The saw's table needs a deck that the blade may cut into. This is the narrower of its two boards; we fit ten per machine, 600 a year, and owners will reorder them.

The boards lie side by side at a pitch of 114.3 mm and span the table's 2000 mm depth. Under them run steel tubes, 100 mm wide with 8 mm walls, centred at 0, 475 and 950 mm either side of the middle. The boards may be fixed to the outermost two.

A slab weighs 800 kg, and one board may catch half of that when it is set down. The blade normally goes 5 mm into the deck. Water must drain, and nothing hard may lie near the surface.

Pine is cheap, does no harm to a diamond blade and can be replaced with a saw and a drill. The board is 107 mm wide, which leaves a 7 mm gap for water at the given pitch.

It is 65 mm thick so that it lasts through many cuts. With half a slab, 3.9 kN, midway between tubes 475 mm apart, a new board sees 6 MPa. Worn down to 35 mm it sees 3900 x 475 / 4 / 21,800 = 21 MPa. Ordinary graded timber bears 24 MPa when dry, but this deck is wet, which leaves about 24 x 0.7 = 17 MPa, so the board could break. It should be replaced once only 50 mm is left under the deepest cut, where the same load gives 3900 x 475 / 4 / 44,600 = 10 MPa.

One M8 screw at each end goes into the outer tubes, 950 mm from the middle. Its head sits in an 18 mm counterbore 35 mm deep, so its top lies about 31 mm below the surface of a new board, well under a normal cut. At 50 mm it still lies about 16 mm down; at 35 mm it would be less than 1 mm, and the blade would hit it. The 30 mm of wood left beneath takes the clamping.

The model, in build123d:

```python
"""Narrow slat."""

from collections import namedtuple
from build123d import *

Section = namedtuple("Section", "w h wall r")
TABLE_TUBE = Section(100, 100, 8, 12)
CLEARANCE = {3: 3.2, 4: 4.5, 5: 5.5, 6: 6.6, 8: 9, 10: 11, 12: 13.5, 16: 17.5}
TABLE_L = 3200
TABLE_W = 2000
SLAT_T = 65
SLATS = [2] * 3 + [1] * 6 + [2] * 6 + [1] * 4  # widths from the left, in slat steps
SLAT_STEP, SLAT_GAP, SLAT_SINK, SLAT_SINK_D = TABLE_L / sum(SLATS), 7, 35, 18
TABLE_RAIL_Y = (TABLE_W - TABLE_TUBE.w) / 2
SIDES = (-1, 1)
LOW = (Align.CENTER, Align.CENTER, Align.MIN)
steps = 1

with BuildPart() as board:
    Box(round(steps * SLAT_STEP - SLAT_GAP), TABLE_W, SLAT_T, align=LOW)
    with Locations(*[(0, s * TABLE_RAIL_Y, SLAT_T) for s in SIDES]):  # the heads lie well below a through cut
        CounterBoreHole(CLEARANCE[8] / 2, SLAT_SINK_D / 2, SLAT_SINK)

result = board.part
```
